At each end of a vise's 12 mm handle bar a knob stops the bar from sliding out of its 12.3 mm cross hole, and gives the palm something smooth to push on. The bar ends in a shoulder with a 5.9 mm spigot, 10 mm long once its tip is riveted over to 9 mm diameter to hold the knob permanently. The bar is often dropped from one end to the other, so the knob takes light knocks. Damp hands are usual; 10,000 a year.

Ten thousand small round parts suit a lathe fed with bar, so the knob is turned complete in one set-up from free-cutting 11SMnPb30, then zinc plated. It is not deformed in riveting, so a leaded steel does no harm here.

At 16 mm in diameter it overlaps the 12.3 mm cross hole by almost 2 mm all round, enough to stop the bar. Its edges are rounded to 3 mm for the palm.

The total length of 10 mm matches the riveted spigot, which is cut about 1 mm longer to give the metal for its head. A neck, 9.5 mm in diameter and 1.5 mm long, seats on the bar's shoulder. The 6 mm bore slips over the spigot, and a 90 degree countersink opens to 9 mm at the outer face. The riveted tip fills it flush, so nothing sharp stands out, and a narrow flat rim remains around it.

The part in CadQuery (millimetres):

```python
"""Handle knob."""

import cadquery as cq

KNOB_D, KNOB_H, KNOB_R, KNOB_NECK_D, KNOB_NECK_H = 16, 10, 3, 9.5, 1.5
RIVET_HOLE = 6
RIVET_HEAD = 9

knob = (
    cq.Workplane("XY", origin=(0, 0, KNOB_NECK_H))
    .circle(KNOB_D / 2)
    .extrude(KNOB_H - KNOB_NECK_H)
    .edges("%CIRCLE")
    .fillet(KNOB_R)
    .faces("<Z")
    .workplane()
    .circle(KNOB_NECK_D / 2)
    .extrude(KNOB_NECK_H)
    .faces(">Z")
    .workplane()
    .cskHole(RIVET_HOLE, RIVET_HEAD, 90)
)

result = knob
```
